We need the body of a portable dispenser for steel banding: it holds, carries and pays out one coil. 50,000 a year, and cheap.

Take the coil's centre as datum. The coil is 230 mm outside and 19 mm wide, weighs 3.15 kg and springs outward. Its bent inner end reaches in to 61 mm from the centre. The 0.7 mm band leaves along its tangent, leaning 1.8° outward. After 125 mm it turns 105° back round a corner of your part, at 4 mm radius. A cap on that end, at least 5.2 mm thick, must not get inside.

One gloved hand carries it: 100 N hanging, or 14 N at the grip when it is lifted from flat, without coming open. Hands squeeze the sides. It must reload without tools and show how much band is left. Shut, keep within 340 x 280 x 35 mm. Expect rain, sun, frost and 60 °C.

Cheap, weatherproof and reloadable points to one injection moulding in UV-stabilised polypropylene: tray, living hinge and lid. The hinge web is 0.35 mm thick and 1.8 mm long, thin enough to fold flat.

The coil needs no reel, because the tray wall stops its outer turn. Ribs on floor and lid leave 21 mm for the 19 mm band. The hub's 36 mm radius clears the inner end. The far wall is split and one part set in 5 mm, which leaves a 3 mm tangential exit that the cap cannot pass.

The lid extends into a handle with a 25 mm slot, which keeps the case flat. Squeezing or coil pressure moves the walls, so each wall hook has a barb and a heel, together 4.7 mm wide in a 4.1 mm slot; one always overlaps. The four hooks by the handle have flatter undersides, 20° from level, to resist the lift. Floor slots under the barbs spare the tool its slides. Windows over the coil show its growing bore.

The part in CadQuery (millimetres):

```python
"""Case. Tray, living hinge and lid: one moulding."""

from math import asin, copysign, degrees, radians, tan
import cadquery as cq

HEIGHT, WALL, PLATE = 26, 2, 2
DRAFT, LEAST_DRAFT, SHUT_OFF = 2, 0.5, 3
TRAY_R, TAPER = 119.5, 30  # the sides follow the coil, then run in toward the hinge
HINGE_WALL, END_WALL, SET_IN_WALL = -118.5, 120.5, 115.5
HINGE_CORNER, END_CORNER, BLEND = 6, 3.5, 0.5
EXIT_Y, EXIT_W = 64, 3.5
HUB_R, HUB_WALL, BRACE_ANGLE, TRAY_BRACE = 36, 1.2, 30, 11
RIB_Y, RIB_W, TRAY_RIB_H = 46.5, 1.4, 2
GATE_X, DIMPLE_H, MARK_D, MARK_DEPTH = -45, 0.5, 9, 0.15
TRAY_MARKS = [(-30, 37), (30, 37), (104, 108)]
LID_R, LID_SHOULDER, LID_END, LID_END_Y = 124, 124.5, 179.5, 55
LID_HINGE_CORNER, LID_SHOULDER_CORNER, LID_END_CORNER = 10, 6, 25
LID_DRAFT = 6  # leaves draft on every edge of the drooping lid
HANDLE_X, HANDLE_W, HANDLE_Y, HANDLE_CORNER = 127.5, 25, 64, 8
RING_R, LID_BRACE = 31.3, 17.5
BEAD_W, BEAD_H, BEAD_INSET = 2.8, 1, 1.6
LID_RIB = (-97, 109)
LID_MARKS = [(-33, 35), (113, 63), (-97, 71), (126, 95)]
WINDOW_Y, WINDOW_R, LID_WINDOW_END, TRAY_WINDOW_END = 59, 109.5, 100, 96
WINDOW_NOSE, WINDOW_CORNER, CATCH_LAND = 11.5, 7, 21
WINDOW_BARS = [(-45, -26), (25, 46.5)]
HINGE_X, HINGE_L = -122, 129
WEB, WEB_LAND, WEB_RECESS, WEB_R, HINGE_GAP = 0.35, 1.8, 0.2, 0.75, 4  # section
SWING = 180 + degrees(asin((HEIGHT - PLATE) / (LID_END - HINGE_X)))
SIDE_HOOKS, END_HOOKS, HUB_HOOKS = (25, 78.5), (33, 88.5), 3
HOOK_W, HUB_HOOK_R = 8.5, 36.6
STEM, HEAD_H, BARB_RISE, BARB_LAND, LEAD_IN = 2.4, 3.3, 1.1, 0.2, 40  # section
WALL_BARB, HEEL, HUB_BARB = 1.4, 0.8, 1.1
LOCK_ANGLE = 20  # the underside of the four barbs by the handle, from level
SLOT_W, SLOT_L, SLIT, TONGUE_L, PLAY = 10.6, 4.1, 1.1, 7, 0.3  # at the lid's outer face
TONGUE_END, LIP, LIP_BEVEL = 0.9, 0.5, 0.7  # section
CATCH_Z = HEIGHT + PLATE
BARB_Z, HEEL_ROOT = CATCH_Z + BARB_RISE, -STEM - PLATE * tan(radians(DRAFT))
LOCK_Z = BARB_Z - WALL_BARB * tan(radians(LOCK_ANGLE))
OPEN = cq.Location((HINGE_X, 0, HEIGHT), (0, 1, 0), -SWING) * cq.Location((-HINGE_X, 0, -HEIGHT))
SIDE_PLACES = [cq.Location((x, side * TRAY_R, 0), (0, 0, 1), side * 90) for side in (1, -1) for x in SIDE_HOOKS]
SIDE_PLACES += [cq.Location((0, 0, 0), (0, 0, 1), side * (90 + TAPER)) * cq.Location((TRAY_R, 0, 0)) for side in (1, -1)]
END_PLACES = [cq.Location((SET_IN_WALL if y > EXIT_Y else END_WALL, y, 0)) for out in END_HOOKS for y in (out, -out)]
INWARD = cq.Location((-STEM, 0, 0), (0, 0, 1), 180)
SIDE_CATCHES = [place * INWARD for place in SIDE_PLACES]
END_CATCHES = [place * INWARD for place in END_PLACES]
WALL_CATCHES = SIDE_CATCHES + END_CATCHES
HUB_CATCHES = [cq.Location((0, 0, 0), (0, 0, 1), i * 360 / HUB_HOOKS) * cq.Location((HUB_HOOK_R, 0, 0)) for i in range(HUB_HOOKS)]


def slope(angle):
    return tan(radians(angle))


def corners_at(x, within=0.01):
    return cq.selectors.BoxSelector((x - within, -2 * LID_R, -1), (x + within, 2 * LID_R, 1))


def rounded(points, *corners):
    """A polygon with rounded corners, each given as (x, radius)."""
    outline = cq.Sketch().face(cq.Wire.makePolygon(points, close=True))
    for x, radius in corners:
        outline = outline.vertices(corners_at(x)).fillet(radius).reset()
    return outline


def drafted(sketch, level, height, angle):
    """Prisms that reach up from a level, or down if the height is negative, and narrow on the way by the draft angle."""
    return cq.Workplane(origin=(0, 0, level)).placeSketch(sketch).extrude(height, taper=angle)


def placed(shape, places):
    return cq.Compound.makeCompound([shape.val().moved(place) for place in places])


def plan(radius, hinge_end, far_end, *corners):
    """An outline that follows the coil at radius, tapers to hinge_end and closes through the points far_end."""
    knee = -radius * slope(TAPER / 2)
    y = radius - (knee - hinge_end) * slope(TAPER)
    points = [(hinge_end, -y), (knee, -radius), *far_end, (knee, radius), (hinge_end, y)]
    return rounded(points, (knee, radius), *corners)


def windows(end, level, height, angle):
    """Two rows of three, with a round land left at each side catch."""
    knee = -WINDOW_R * slope(TAPER / 2)
    nose = knee - (WINDOW_R - WINDOW_Y) / slope(TAPER)
    row = rounded(
        [(nose, WINDOW_Y), (end, WINDOW_Y), (end, WINDOW_R), (knee, WINDOW_R)],
        (knee, WINDOW_R), (nose, WINDOW_NOSE), (end, WINDOW_CORNER),
    )
    for x0, x1 in WINDOW_BARS:
        row = row.push([((x0 + x1) / 2, 0)]).rect(x1 - x0, 2 * LID_R, mode="s").reset()
    lands = [place * cq.Location((LID_R - TRAY_R, 0, 0)) for place in SIDE_PLACES]
    row = row.push(lands).circle(CATCH_LAND, mode="s").reset()
    return drafted(row, level, height, angle).mirror("XZ", union=True)


def brace(sketch, width, mode="a"):
    """Adds the two crossed arms to a sketch, or takes them out of it."""
    for angle in (BRACE_ANGLE, -BRACE_ANGLE):
        sketch = sketch.rect(2 * HUB_R, width, angle=angle, mode=mode)
    return sketch.clean()


def ribs(x0, x1, level, height, angle):
    """The two ribs on which a face of the coil slides."""
    return (
        cq.Workplane(origin=((x0 + x1) / 2, 0, level))
        .pushPoints([(0, RIB_Y), (0, -RIB_Y)])
        .rect(x1 - x0, RIB_W)
        .extrude(height, taper=angle)
    )


def marks(points, level, depth):
    # Ejector pin marks, in pairs
    return (
        cq.Workplane(origin=(0, 0, level))
        .pushPoints([(x, side * y) for x, y in points for side in (1, -1)])
        .circle(MARK_D / 2)
        .extrude(depth)
    )


def across(profile, width, lean):
    """A catch's profile, as wide as width at the lid's outer face, with sides that spread downward by the angle lean."""
    sides = [(width / 2 + (CATCH_Z - z) * slope(lean), z) for z in (min(z for _, z in profile), CATCH_Z + HEAD_H)]
    front = cq.Workplane("YZ").polyline([*sides, *((-y, z) for y, z in reversed(sides))]).close().extrude(SLOT_W, both=True)
    return cq.Workplane("XZ").polyline(profile).close().extrude(SLOT_W, both=True).intersect(front)


def barb(root, reach, foot=CATCH_Z):
    """One side of a hook's head, from the level foot on the stem up. A push shuts the lid; a firm pull peels it off a steep underside."""
    tip, run = root + reach, (HEAD_H - BARB_RISE - BARB_LAND) * slope(LEAD_IN)
    return [(root, foot), (tip, BARB_Z), (tip, BARB_Z + BARB_LAND), (tip - copysign(run, reach), CATCH_Z + HEAD_H)]


def wall_hook(foot=CATCH_Z):
    """A barb over the tongue and a heel behind: a wall that is gripped, or pushed out by the coil, only seats one of them deeper.

    The head is wider than its slot. The heel passes the slot's lip first, while the tongue bends up 1.3 on the barb;
    then the wall gives way outward and the tongue springs under the barb. Opening runs the same way, with the tongue bent down.
    The hooks by the handle lift the filled tray, so their barbs lock: each lets go when a thumb pushes its head outward.
    """
    return across([*barb(0, WALL_BARB, foot), *reversed(barb(HEEL_ROOT, -HEEL)), (-STEM, HEIGHT), (-WALL / 2, 0), (0, 0)], HOOK_W, SHUT_OFF)


def hub_hook():
    """Nothing leans on the hub, and it is the stiffer spring: a shorter barb, and no heel."""
    back = [(PLAY - STEM, CATCH_Z + HEAD_H), (-STEM, CATCH_Z), (-STEM - CATCH_Z * slope(LEAST_DRAFT), 0)]
    return across([*barb(0, HUB_BARB), *back, (0, 0)], HOOK_W, SHUT_OFF)


def barb_room(reach, foot=CATCH_Z):
    # The mould's blade reaches a barb's underside through a slot in the floor
    return across([(-foot * slope(LEAST_DRAFT), 0), *barb(0, reach, foot)[:2], (reach + BARB_Z * slope(SHUT_OFF), 0)], HOOK_W, SHUT_OFF)


def tray_form(inset=0, bottom=0):
    """The tray's outside, or with an inset the room in it."""
    radius, hinge_end = TRAY_R - inset, HINGE_WALL + inset
    end, set_in, step = END_WALL - inset, SET_IN_WALL - inset, EXIT_Y - inset
    # The body ends at the set-in wall; a block beside the band's exit reaches on to the end wall
    body = plan(radius, hinge_end, [(set_in, -radius), (set_in, radius)], (hinge_end, HINGE_CORNER - inset))
    body = body.vertices(">X and >Y").fillet(END_CORNER - inset).reset()
    block = rounded([(set_in / 2, -radius), (end, -radius), (end, step), (set_in / 2, step)])
    block = block.vertices(">X and <Y").fillet(END_CORNER - inset).reset()
    return (
        drafted(body, HEIGHT, bottom - HEIGHT, DRAFT)
        .union(drafted(block, HEIGHT, bottom - HEIGHT, DRAFT))
        .faces("<Z").edges().fillet(BLEND)
    )


def tray():
    lean = HEIGHT * slope(LEAST_DRAFT)
    part = tray_form().cut(tray_form(WALL, PLATE))
    # The band's exit, between the end wall and its set-in part
    gap = (
        cq.Workplane(origin=(SET_IN_WALL, EXIT_Y + PLAY - EXIT_W / 2, HEIGHT))
        .rect(4 * (END_WALL - SET_IN_WALL), EXIT_W)
        .extrude(PLATE - HEIGHT, taper=LEAST_DRAFT)
    )
    part = part.cut(gap)
    # Hub and its brace
    part = (
        part.union(cq.Solid.makeCone(HUB_R + lean, HUB_R, HEIGHT))
        .edges(cq.selectors.NearestToPointSelector((0, 0, PLATE))).fillet(BLEND)
        .cut(cq.Solid.makeCone(HUB_R - HUB_WALL - lean, HUB_R - HUB_WALL, HEIGHT))
        .union(drafted(brace(cq.Sketch(), TRAY_BRACE), 0, PLATE, DRAFT))
    )
    part = part.cut(windows(TRAY_WINDOW_END, PLATE, -PLATE, DRAFT))
    part = part.union(ribs(HINGE_WALL + WALL, END_WALL - WALL, PLATE, TRAY_RIB_H, DRAFT))
    for catches, hook, room in ((SIDE_CATCHES, wall_hook(), barb_room(WALL_BARB)),
                                (END_CATCHES, wall_hook(LOCK_Z), barb_room(WALL_BARB, LOCK_Z)),
                                (HUB_CATCHES, hub_hook(), barb_room(HUB_BARB))):
        part = part.union(placed(hook, catches)).cut(placed(room, catches))
    part = part.cut(marks(TRAY_MARKS, PLATE, -MARK_DEPTH))
    # Dimple over the gate
    return part.union(cq.Solid.makeCone(MARK_D / 2, MARK_D / 4, DIMPLE_H, cq.Vector(GATE_X, 0, PLATE)))


def bead_path(sketch, offset):
    """A sketch's outline, offset, on the lid's inner face."""
    [face] = sketch
    return face.outerWire().offset2D(offset)[0].moved(cq.Location((0, 0, HEIGHT)))


def bead(path):
    """A low round bead along a path on the lid's inner face."""
    return (
        cq.Workplane(cq.Plane(path.positionAt(0), (0, 0, -1), path.tangentAt(0)))
        .moveTo(0, -BEAD_W / 2)
        .threePointArc((BEAD_H, 0), (0, BEAD_W / 2))
        .close()
        .sweep(path, transition="transformed")
    )


def catch_slot():
    """A U-shaped opening: the hook passes between a bevelled lip and the tip of a tapered spring tongue."""
    lip, root, lean = PLAY - SLOT_L, PLAY + TONGUE_L, slope(LID_DRAFT)
    depth, mouth = PLATE + BEAD_H, lip - LIP_BEVEL
    opening = [(lip, 0), (lip - LIP * lean, LIP), (mouth, LIP + LIP_BEVEL), (mouth - depth * lean, depth), (root + depth * lean, depth), (root, 0)]
    tongue = [(PLAY, 0), (PLAY + LIP * lean, LIP), (PLAY + LIP, TONGUE_END), (root, PLATE), (root + LIP, depth), (root + LIP, 0)]
    opening, tongue = ([(x, CATCH_Z - down) for x, down in profile] for profile in (opening, tongue))
    return across(opening, SLOT_W, LID_DRAFT).cut(across(tongue, SLOT_W - 2 * SLIT, -LID_DRAFT))


def lid():
    """The lid in its shut place."""
    hinge_edge = HINGE_X + HINGE_GAP / 2
    outline = plan(
        LID_R, hinge_edge,
        [(LID_SHOULDER, -LID_R), (LID_END, -LID_END_Y), (LID_END, LID_END_Y), (LID_SHOULDER, LID_R)],
        (hinge_edge, LID_HINGE_CORNER), (LID_SHOULDER, LID_SHOULDER_CORNER), (LID_END, LID_END_CORNER),
    )
    far_x, far_y = HANDLE_X + HANDLE_W, HANDLE_Y - HANDLE_W * slope(TAPER)
    handle = rounded(
        [(HANDLE_X, -HANDLE_Y), (far_x, -far_y), (far_x, far_y), (HANDLE_X, HANDLE_Y)],
        (HANDLE_X, HANDLE_CORNER), (far_x, HANDLE_CORNER),
    )
    hub = brace(cq.Sketch().circle(RING_R - BEAD_INSET), LID_BRACE, mode="s")
    part = (
        drafted(outline, HEIGHT + PLATE, -PLATE, LID_DRAFT)
        .cut(drafted(hub, HEIGHT, PLATE, LID_DRAFT))
        .cut(windows(LID_WINDOW_END, HEIGHT, PLATE, LID_DRAFT))
        .cut(drafted(handle, HEIGHT, PLATE, LID_DRAFT))
    )
    # Beads round the edge and the handle, and the ring that enters the hub
    rim = [edge for edge in bead_path(outline, -BEAD_INSET).Edges() if edge.Center().x > HINGE_WALL + WALL]
    ring = cq.Wire.makeCircle(RING_R, cq.Vector(0, 0, HEIGHT), cq.Vector(0, 0, 1))
    for path in (cq.Wire.assembleEdges(rim), bead_path(handle, BEAD_INSET), ring):
        part = part.union(bead(path))
    return (
        part.cut(placed(catch_slot(), WALL_CATCHES + HUB_CATCHES))
        .union(ribs(*LID_RIB, HEIGHT, -BEAD_H, LID_DRAFT))
        .cut(marks(LID_MARKS, HEIGHT, MARK_DEPTH))
    )


def hinge_sides():
    """The upper and the lower side of the open hinge's section, each from tray to lid, as (x, z)."""
    reach = HINGE_WALL - HINGE_X + WALL / 2
    upper = [(reach, 0), (WEB_LAND, 0), (WEB_LAND / 2, WEB_RECESS)]
    lower = [(reach, PLATE), (HINGE_GAP / 2, PLATE), (WEB_LAND / 2, WEB_RECESS + WEB)]
    sides = []
    for half in (upper, lower):
        on_lid = [(OPEN * cq.Location((HINGE_X + x, 0, HEIGHT + z))).toTuple()[0] for x, z in reversed(half)]
        sides.append([(HINGE_X + x, HEIGHT - z) for x, z in half] + [(p[0], p[2]) for p in on_lid])
    return sides


# The resin is a UV-stabilised hinge grade of PP
upper, lower = hinge_sides()
section = rounded([*upper, *reversed(lower)])
section = section.vertices(corners_at(HINGE_X, WEB_LAND / 2 + 0.1)).fillet(WEB_R).reset()
hinge = cq.Workplane("XZ").placeSketch(section).extrude(HINGE_L / 2, both=True)
case = tray().union(cq.Workplane(obj=lid().val().moved(OPEN))).union(hinge)

result = case
```
